Design the roof of a fog head. Its lower half is a round bowl 102 mm across with a rebate 99.1 mm wide and 2.5 mm deep inside its rim. The datum is the bowl's underside, on the axis. Four rectangular nozzles, 48 × 36 mm with 3 mm corners, leave at 45 degrees to the front and rise 15 degrees; their axes meet 28 mm up. The bowl covers their lower halves from 58 to 78 mm along each, and the joint follows their middle planes. Fog rises through a 59 mm duct below and condenses on the roof as dilute acid. A nozzle's tip, 180 mm out, may take 100 N sideways. 300 a year.

Drops that form on a flat roof wander and fall anywhere, also into the nozzles. Two crossed ribs under the roof, 75 mm long and 6 mm high, collect them and let most fall back into the duct. They are 1.7 mm thick under a 3 mm roof, so they should not show as sink marks outside.

ABS, injection moulded and gated in the middle of the roof, gives ribs, lip and four half sockets in one shot, with draft toward the seam on all but the lip's short outer face. The roof lies 68 mm up. A 98.9 mm lip drops into the bowl's rebate, centres the cap and covers the glue line from inside between the sockets. On each side of a socket about 13 mm of the line, from the lip to the nozzle's end, stays open to the fog, so the glue must fill the joint there.

The push makes about 11 N m at a socket's middle. Shared by two bonded faces of 48 × 20 mm, above and below the nozzle, that is about 0.7 MPa.

The model, in CadQuery:

```python
"""Head cap. Two crossed ribs under the roof gather the drops over the duct.

z is measured from the robot's floor: the bowl's underside, the brief's datum, lies at z = 1245 (MAST_TOP).
"""

import math
import cadquery as cq

DRAFT = 1  # degrees on the upright walls of formed shells
LEAN = math.tan(math.radians(DRAFT))
BOND = 0.1  # glue line, a side
MAST_D = 75
MAST_TOP = 1245
HUB_D = 102
HUB_TOP = 1313
HUB_WALL = 3
NOZZLE_ANGLES, NOZZLE_RISE, NOZZLE_AXIS_Z = (45, 135, 225, 315), 15, 1273
NOZZLE_W = 48
NOZZLE_H = 36
NOZZLE_R = 3
NOZZLE_SOCKET = 78
NOZZLE_TIP = 180
SOCKET_WALL = 2
HUB_LAP = 2.5
HUB_RIB_T = 1.7
HUB_RIB_H = 6


def polar(r, angle):
    return r * math.cos(math.radians(angle)), r * math.sin(math.radians(angle))


def on_nozzle(angle, along):
    """A plane across a nozzle's axis whose z points outward; its y is up."""
    out, up = math.cos(math.radians(NOZZLE_RISE)), math.sin(math.radians(NOZZLE_RISE))
    return cq.Plane(
        origin=(*polar(along * out, angle), NOZZLE_AXIS_Z + along * up),
        xDir=(*polar(1, angle + 90), 0),
        normal=(*polar(out, angle), up),
    )


def seam_z(reach):
    # The head's halves meet in the middle planes of the four nozzles
    return NOZZLE_AXIS_Z + reach * math.tan(math.radians(NOZZLE_RISE))


def hub_r(z):
    return HUB_D / 2 - abs(z - seam_z(HUB_D / 2)) * LEAN


def above_seam(play=0):
    """All that lies over the seam; the cap's lip reaches down into the bowl."""
    room = cq.Workplane("XY")
    low, high = HUB_D / 4, 2 * HUB_D
    for drop, d in ((HUB_LAP + play, HUB_D - HUB_WALL + 2 * play), (0, 3 * HUB_D)):
        disc = (
            cq.Workplane("XY", origin=(0, 0, MAST_TOP))
            .circle(d / 2)
            .extrude(seam_z(3 * HUB_D) - MAST_TOP)
        )
        funnel = (
            cq.Workplane("XY", origin=(0, 0, seam_z(low) - drop))
            .rect(2 * low, 2 * low)
            .workplane(offset=seam_z(high) - seam_z(low))
            .rect(2 * high, 2 * high)
            .loft(combine=True)
            .rotate((0, 0, 0), (0, 0, 1), NOZZLE_ANGLES[0])
            .intersect(disc)
        )
        room = room.union(funnel) if room.objects else funnel
    return room


def socket_halves(grow, start, end):
    """The upper halves of the four sockets, with draft toward the seam."""
    w, h, past = NOZZLE_W / 2 + grow, NOZZLE_H / 2 + grow, 3 * HUB_LAP
    foot = w + (h + past) * LEAN
    corners = [(w, h), (-w, h), (-foot, -past), (foot, -past), (w, h)]
    profile = cq.Sketch().polygon(corners).vertices(">Y").fillet(NOZZLE_R + grow)
    return [
        cq.Workplane(on_nozzle(angle, start)).placeSketch(profile).extrude(end - start)
        for angle in NOZZLE_ANGLES
    ]


def cap_form(inset=0):
    low, top = seam_z(HUB_D / 4) - inset, HUB_TOP - inset
    form = (
        cq.Workplane("XZ")
        .polyline([
            (0, low),
            (hub_r(top) + (top - low) * LEAN - inset, low),
            (hub_r(top) - inset, top),
            (0, top),
        ])
        .close()
        .revolve(360, (0, 0, 0), (0, 1, 0))
        .faces(">Z")
        .edges()
        .fillet(3.5 - inset)
    )
    if not inset:
        for socket in socket_halves(SOCKET_WALL + BOND, NOZZLE_SOCKET / 2, NOZZLE_SOCKET):
            form = form.union(socket)
    return form


cap = cap_form().cut(cap_form(HUB_WALL))
for socket in socket_halves(BOND, NOZZLE_SOCKET / 3, NOZZLE_TIP):
    cap = cap.cut(socket)
cap = cap.intersect(above_seam(-BOND / 2))

# "YX" looks down, so the ribs grow and narrow away from the roof
rib = (
    cq.Workplane("YX", origin=(0, 0, HUB_TOP - HUB_WALL))
    .rect(MAST_D, HUB_RIB_T)
    .extrude(HUB_RIB_H, taper=DRAFT)
)
ribs = rib.union(rib.rotate((0, 0, 0), (0, 0, 1), 90))

result = cap.union(ribs)
```
